- Joins twelve spring-clamped wires at one potential: 24 A at any wire, 48 A in all.
- Datum: centre of its underside; both sides of x = 0 alike.
- Wires come from above in two rows of six, pitch 5.15, in lanes 2.9 square between x 8.3 and 11.2. They must lie flat against a face at x 11.1 and pass on down to z 0.
- Twelve steel springs, one a wire. Each has a flat heel 2.55 wide, to be backed at x 2.5, with an eye of 1.25 at z 3.5. Its other end presses outward at x 11.1, z 4.8 or lower.
- Spring force 13 N at most; a pulled wire lifts with 60 N.
- It lies in a plastic tray 25.2 x 28.6, under a ceiling at z 7.5. Ribs 2.2 wide between the lanes, from x 5.8 to 10.95, come down to z 1.1, their lower edges chamfered 0.7.
- Plastics reach 100 °C and creep, so they may not carry the spring force.
- 500,000 a year.

Since plastic may not carry the force, one piece of metal has to back both ends of every spring. I stamp it from 1 mm hard copper ETP in a progressive die and tin it.

It is a channel with walls at x 11.1. For each spring a tongue 2.65 wide is lanced from the floor and bent up to z 5. Outside a pull, 13 N acts at most 4.3 mm above the middle of the floor: 56 Nmm on a tongue's 0.44 mm³, about 127 MPa. The wall's feet are weaker: the end windows run out at the bar's ends, so five feet 2.15 wide, of 0.36 mm³ each, carry six springs, at about 187 MPa on average. Hard copper with a yield strength of 250 MPa or more stands both. A biting wire edge pushes harder, to be tested. A half-sheared peg of 1.2 fits the eye; a 60 N pull shears it at 53 MPa.

Windows 3.0 wide run through floor and bend, so the wire clears the bend's radius and lies flat. Above them 5.35 mm² of wall is left, 4.5 A/mm² at 24 A.

The rim flares 20 degrees outward, past the lane's edge, so no wire lands on it.

The model, in FreeCAD:

```python
"""Busbar. A channel with a lanced tongue for each spring: the clamp force closes from wall to tongue, in copper alone."""

import math

import FreeCAD as App
import Part
from FreeCAD import Vector

WIDTH = 28.6
PORTS, PITCH = 6, 5.15
PLAY = 0.1
ROW = [(k - (PORTS - 1) / 2) * PITCH for k in range(PORTS)]
THROAT = 2.9
BAR_T = 1
BAR_R = 0.8
CONTACT_X = 11.1
WALL_H, FLARE_L, FLARE_ANGLE = 5.5, 1.2, 20
TONGUE_X, TONGUE_W, TONGUE_H = 2.5, 2.65, 5
PEG_D, PEG_H, PEG_Z = 1.2, 0.6, 3.5
BAR_L, BAR_BEND = ROW[-1] - ROW[0] + TONGUE_W, BAR_R + BAR_T
BAR_K = 0.38
LANCE_X = TONGUE_X + TONGUE_H - 2 * BAR_BEND + math.radians(90) * (BAR_R + BAR_K * BAR_T)  # where a tongue was cut from the floor


def upright(x, height, y, length):
    """Half the busbar's floor with a leg bent up from it, whose outer face stands at x."""
    y0 = y - length / 2
    centre = Vector(x - BAR_BEND, y0, BAR_BEND)
    diagonal = Vector(math.sqrt(0.5), 0, -math.sqrt(0.5))
    a = Vector(0, y0, 0)
    b = Vector(x - BAR_BEND, y0, 0)
    c = Vector(x, y0, BAR_BEND)
    d = Vector(x, y0, height)
    e = Vector(x - BAR_T, y0, height)
    f = Vector(x - BAR_T, y0, BAR_BEND)
    g = Vector(x - BAR_BEND, y0, BAR_T)
    h = Vector(0, y0, BAR_T)
    section = Part.Wire([
        Part.LineSegment(a, b).toShape(),
        Part.Arc(b, centre + diagonal * BAR_BEND, c).toShape(),
        Part.LineSegment(c, d).toShape(),
        Part.LineSegment(d, e).toShape(),
        Part.LineSegment(e, f).toShape(),
        Part.Arc(f, centre + diagonal * BAR_R, g).toShape(),
        Part.LineSegment(g, h).toShape(),
        Part.LineSegment(h, a).toShape(),
    ])
    return Part.Face(section).extrude(Vector(0, length, 0))


wall = upright(CONTACT_X + BAR_T, WALL_H, 0, BAR_L)
flare = Vector(CONTACT_X + BAR_BEND, 0, WALL_H), Vector(0, 1, 0)  # the wall's edge leads the wire in
rim = max(wall.Faces, key=lambda face: face.CenterOfMass.z)
bend = rim.revolve(*flare, FLARE_ANGLE)
angle = math.radians(FLARE_ANGLE)
lip = rim.rotated(*flare, FLARE_ANGLE).extrude(Vector(math.sin(angle), 0, math.cos(angle)) * FLARE_L)
busbar = wall.fuse([bend, lip]).removeSplitter()

# the wires pass through the floor and its bend, and so lie flat on the wall
for x, width in (TONGUE_X - BAR_BEND, TONGUE_W), (LANCE_X, THROAT + PLAY):
    busbar = busbar.cut([Part.makeBox(WIDTH, width, BAR_BEND, Vector(x, y - width / 2, 0)) for y in ROW])

busbar = busbar.fuse([upright(TONGUE_X, TONGUE_H, y, TONGUE_W) for y in ROW]).removeSplitter()


def pegs(x):
    return [Part.makeCylinder(PEG_D / 2, PEG_H, Vector(x, y, PEG_Z), Vector(1, 0, 0)) for y in ROW]


# half-sheared pegs hold the springs against a pull
busbar = busbar.fuse(pegs(TONGUE_X)).cut(pegs(TONGUE_X - BAR_T))
busbar = busbar.fuse(busbar.mirror(Vector(0, 0, 0), Vector(1, 0, 0))).removeSplitter()

result = busbar
Part.show(result)
```
